Forty times a year we need the closing flap of a palm strap, for a child's prosthetic hand. It starts under the shell's rim on the little-finger side and closes over a fixed strap that comes from the thumb side.

Coordinates are in the rim's plane, from mid-hand on the knuckle line: x toward the little finger, y toward the elbow. Pilot holes for 2.2 mm screws with 6.5 mm washers are at (25.5, 11.5), (27.9, 18.2), (29.8, 42) and (29.2, 49.1). The fixed strap is 2 mm thick, lies against the rim's plane from y = 7 to 53.5 and ends at x = 15. It has hooks and loops on both faces.

The wearer's palm pushes down on the pair with about 50 N, half of it on this side. The child opens it daily with the other hand. Sweat and washing.

The flap begins level with the strap that it has to cover, so it must drop by that strap's 2 mm thickness. I form a step of 25° into it, from x = 21.5 to about 16, just before the fixed strap's end. Without it the flap would have to bend over that end.

The material is 2 mm double-sided hook-and-loop, which grips the fixed strap directly. A laser cuts it flat and seals the edges; then it is stepped over a form.

It covers the fixed strap's full width, 46.5 mm, and runs to x = −21. That gives 36 mm of overlap to grip and to adjust in. Four 2.4 mm holes match the rim, with the edge about two screw diameters outside their centres. The corners are rounded by 2.5 mm.

The part in build123d (millimetres):

```python
"""Strap flap. X and y are the rim's; z points up into the shell, and the rim's plane is at z = 2, on top of the screwed end."""

import math
from build123d import *

DOME = [  # y, half width, height, fullness
    (0, 27.3, 16.6, 4.4), (4, 28.5, 19, 3.9), (10, 30.2, 23.2, 3.4), (18, 31.6, 27.6, 3.1),
    (28, 32.4, 30.1, 3), (40, 32.4, 29.9, 3), (50, 31.6, 29.2, 3), (60, 29.4, 28, 3.1)]
PALM_L = DOME[-1][0]
STRAP_T, STRAP_Y = 2, (7, 53.5)
STRAP_EDGE = [(29.6, STRAP_Y[0]), (32.3, 16), (34.6, 39), (33.4, STRAP_Y[1])]  # two screw diameters beyond the holes' centres
FLAP_END = -21
STRAP_CORNER = 2.5
FLAP_STEP_X, FLAP_STEP, FLAP_R = 21.5, 25, 2  # where the flap steps down over the other leaf, its angle and radius
STRAP_SCREWS = [(25.5, 11.5), (27.9, 18.2), (29.8, 42), (29.2, 49.1)]  # on each side, in the middle of the wall
STRAP_HOLE = 2.4


def sin(degrees):
    return math.sin(math.radians(degrees))


def cos(degrees):
    return math.cos(math.radians(degrees))


def strap_leaf(side, end, edge):
    """One leaf of the palm strap seen from above: from its screws, on that side of the rim, to its free end."""
    with BuildSketch(mode=Mode.PRIVATE) as leaf:
        Polygon(*[(side * x, y) for x, y in edge], *[(end, y) for y in STRAP_Y[::-1]], align=None)
        fillet(leaf.vertices(), STRAP_CORNER)
        with Locations([(side * x, y) for x, y in STRAP_SCREWS]):
            Circle(STRAP_HOLE / 2, mode=Mode.SUBTRACT)
    return leaf.sketch


FLAP_RAMP = (STRAP_T - (2 * FLAP_R + STRAP_T) * (1 - cos(FLAP_STEP))) / sin(FLAP_STEP)  # the straight between the step's two bends

with BuildPart() as flap:
    with BuildSketch(Plane.XZ):
        with BuildLine():
            for z, first, second in ((0, FLAP_R, FLAP_R + STRAP_T), (STRAP_T, FLAP_R + STRAP_T, FLAP_R)):
                Line((40, z), (FLAP_STEP_X, z))
                down = JernArc((FLAP_STEP_X, z), (-1, 0), first, FLAP_STEP)
                ramp = PolarLine(down @ 1, FLAP_RAMP, 180 + FLAP_STEP)
                level = JernArc(ramp @ 1, ramp % 1, second, -FLAP_STEP)
                Line(level @ 1, (-40, z - STRAP_T))
            Line((40, 0), (40, STRAP_T))
            Line((-40, -STRAP_T), (-40, 0))
        make_face()
    extrude(amount=-PALM_L)
    extrude(strap_leaf(1, FLAP_END, STRAP_EDGE), 2 * STRAP_T, both=True, mode=Mode.INTERSECT)

result = flap.part
```
